- Two M6 hand screws push a printing plate endways against a stop. This part holds them.
- It sits on a vertical steel face with two M5 threads, 38 mm each side of the plate's centre line. Datum height: these threads.
- The hand screws act 19 mm higher, also 38 mm each side. The plate's end lies 11 mm behind the vertical face.
- Each screw pushes with up to 800 N, so the part is forced away from the face.
- It must come off for service.
- A moving arm passes 60 mm above the M5 threads.
- Ink splashes are likely. 400 a year.

The thrust acts above the fixing screws, so the bar tries to tip outward over its lower edge. With that edge 6 mm below the screws, each M5 pulls 800 x 25/6 = 3.3 kN, about 235 MPa in the thread, which an 8.8 screw takes.

Bending is greatest at the fixing holes: 800 x 19 = 15,200 N·mm on half the bar, 46.5 x 6 mm, is 54 MPa. Mild steel S235 of 6 mm is ample, and gives the M6 hand screws a full diameter of thread.

The bar is 104 x 32 mm, laser cut with 2 mm corners, then drilled 5.5 mm and tapped M6. Each thread stands straight above its fixing hole, so the thrust does not twist the bar. It is tumbled and powder coated, with the threads masked.

The part in CadQuery (millimetres):

```python
"""Clamp bar. Lies on its back, with y up. The origin is the middle of the lower edge, 6 mm below the M5 threads."""

import cadquery as cq

HEAVY = 8
MEDIUM = 6
M3, M4, M5, M6, M8 = 3, 4, 5, 6, 8
CLEAR = {M3: 3.4, M4: 4.5, M5: 5.5, M6: 6.6, M8: 9}  # clearance holes
PED_H = 170
DECK_Z = HEAVY + PED_H
BED_FLOOR = 4
PLATE_Z = DECK_Z + BED_FLOOR
BAR_L, BAR_Z, BAR_H, CLAMP_Y = 104, 162, 32, 38
BAR_SCREW_Z, CLAMP_Z = BAR_Z + 6, PLATE_Z + 5
BAR_HOLES = [(y, BAR_SCREW_Z - BAR_Z) for y in (-CLAMP_Y, CLAMP_Y)]
BAR_THREADS = [(y, CLAMP_Z - BAR_Z) for y in (-CLAMP_Y, CLAMP_Y)]

bar = (
    cq.Workplane("XY")
    .box(BAR_L, BAR_H, MEDIUM, centered=(True, False, False))
    .edges("|Z")
    .fillet(2)
    .faces(">Z")
    .workplane(origin=(0, 0, 0))
    .pushPoints(BAR_HOLES)
    .hole(CLEAR[M5])
    .pushPoints(BAR_THREADS)
    .hole(M6)
)

result = bar
```
